Inside a pool cleaner, 100 litres of water a minute and grit up to 6 mm pass from a soft valve tube through this pipe into a wider hose pipe, while suction travels back down the gap outside it. From the pipe's lower end, the tube's 27.9 mm cuff grips the first 18 mm; a chamber's ledge with a 35.2 mm opening lies from 41 to 51 mm, below it the bore is 38.7 mm, and on it sits a locator ring 4.5 mm thick with a 28.9 mm bore and two opposite slots, 7 mm wide, that reach 17.4 mm from the axis. A quarter turn from the slots, two pairs of posts, 2.5 mm high, stand on the ring with room for a 6 mm tab between them: the outer post of each pair comes to 16.7 mm from the axis, and the inner one is a stop. The hose pipe begins at 68 mm; this pipe goes in from below and comes out again by hand, bears an upward pull of about 20 N, and is needed 30,000 times a year in chlorinated water.

The pipe enters from below and is pulled up, so a collar below the ledge takes the load and tabs above the locator keep it from dropping. The collar is 38 mm across and overlaps the ledge by about 1.3 mm. It is cut to a 16 mm width, so that suction can pass its flats. Two tabs, 6 mm wide and 34 mm tip to tip, go up through the slots and then turn a quarter. Their tips overlap the outer posts by 0.3 mm, so they click past these to the stops and don't drift back to the slots. From collar to tabs is 14.8 mm, 0.3 mm more than ledge and locator.

The outside is 28.5 mm, which stretches the cuff by 2 %, with a tapered lead-in. Inside, the bore narrows from 25.8 mm at both ends to 24.1 mm in the middle, where water runs at 3.7 m/s.

That double taper comes from moulding: two cores meet halfway along the 180 mm length, and two mould halves part on the tabs. The material is ABS.

CAD program (CadQuery, mm):

```python
"""Inner pipe. Leads the water from the diaphragm into the hose pipe. Its collar takes the pull of the suction, and two tabs lock it over the locator."""

import cadquery as cq

MOUTH_AT = 82
LEDGE_FROM = 244
LEDGE_AT = 254
DIAPHRAGM_L = 142
DIAPHRAGM_FLANGE = 3
CUFF_L = 18
INNER_R = 14.25
INNER_L = 180
LOCATOR_T = 4.5
TAB_R = 17
TAB_W = 6
TAB_T = 3
TAB_PLAY = 0.3
THRUST_R, THRUST_W = 19, 16  # the inner pipe's collar bears under the chamber's ledge
DIAPHRAGM_AT = MOUTH_AT - DIAPHRAGM_FLANGE
INNER_AT = DIAPHRAGM_AT + DIAPHRAGM_L - CUFF_L


def revolved(points):
    """A solid turned about the z axis from a profile of (r, z) points."""
    return cq.Workplane("XZ").polyline(points).close().revolve(360, (0, 0, 0), (0, 1, 0))


TAB_AT, THRUST_AT = LEDGE_AT + LOCATOR_T + TAB_PLAY - INNER_AT, LEDGE_FROM - INNER_AT
INNER_BORE = [(0, 0), (12.9, 0), (12.05, INNER_L / 2), (12.9, INNER_L), (0, INNER_L)]


def inner_pipe_outside():
    pipe = revolved([(0, 0), (INNER_R - 0.5, 0), (INNER_R, 2.5), (INNER_R, INNER_L - 0.5), (INNER_R - 0.4, INNER_L), (0, INNER_L)])
    # the collar's flats let suction by
    collar = revolved([(0, THRUST_AT - 3), (THRUST_R, THRUST_AT - 2.2), (THRUST_R, THRUST_AT), (0, THRUST_AT)]).intersect(
        cq.Workplane("XY").box(2 * THRUST_R + 2, THRUST_W, 2 * INNER_L)
    )
    tabs = (
        cq.Workplane("XY")
        .workplane(offset=TAB_AT)
        .circle(TAB_R)
        .extrude(TAB_T)
        .intersect(cq.Workplane("XY").box(2 * TAB_R + 2, TAB_W, 2 * INNER_L))
    )
    return pipe.union(collar).union(tabs)


result = inner_pipe_outside().cut(revolved(INNER_BORE))
```
